Three tactile switches on a hand-held hardness tester need one cover that a fingertip can press through and that keeps workshop chips out; 3,000 are wanted a year. It lies in a recess 21.8 x 26.3 mm and 0.35 mm deep, whose floor has three wells, each 17 x 7 mm, one at the centre and one 8 mm to either side along the 26.3 mm length. In the middle of each well a 3.5 mm switch plunger stands 0.25 mm above the recess floor, and it clicks at 1.6 N within 0.25 mm of travel.

The cover must flex at three places and stay put everywhere else. A single polycarbonate film 0.26 mm thick does both, and it lies 0.09 mm below the rim of the recess, so its edge is not easily caught.

A flat film would hold every switch down, because the plungers stand 0.25 mm above the floor and that is their whole travel. Each key is therefore embossed 0.3 mm, which leaves 0.05 mm over the plunger at rest.

The film is formed hot and then trimmed to 21.5 x 26 mm. The key sides slope at 30 degrees to the film, so they stretch only 1 / cos 30° = 1.15 times and stay about 0.22 mm thick. The keys measure 16 x 6.5 mm at the foot, inside their wells. The flat film round them is stuck to the recess floor, including the strips of about 0.9 mm between wells, so pressing one key does not lift the next and chips find no way in.

The model, in OpenSCAD:

```openscad
// Keypad.

$fn = 96;

KEYPAD_L = 21.5;
KEYPAD_W = 26;
KEYPAD_R = 1;
KEYPAD_T = 0.26;
KEY_L = 16;
KEY_W = 6.5;
KEY_PITCH = 8;
KEY_RISE = 0.3;
eps = 0.01;

// A drafted block that has its size at the height tip and widens toward the height root.
module pad(length, width, tip, root, r, draft) {
    grow = (tip - root) * tan(draft);
    hull()
        for (x = [-1, 1], y = [-1, 1])
            translate([x * (length / 2 - r), y * (width / 2 - r), root])
                cylinder(h = tip - root, r1 = r + grow, r2 = r);
}

// The three embossed keys, raised from the height lift.
// Their flanks run on below it by eps.
module key_domes(lift) {
    for (i = [1, 0, -1])
        translate([0, i * KEY_PITCH, 0])
            pad(KEY_L - 1, KEY_W - 1, lift + KEY_RISE, lift - eps, 0.4, 60);
}

difference() {
    union() {
        linear_extrude(KEYPAD_T)
            offset(r = KEYPAD_R)
                square([KEYPAD_L - 2 * KEYPAD_R, KEYPAD_W - 2 * KEYPAD_R], center = true);
        key_domes(KEYPAD_T);
    }
    key_domes(0);
}
```
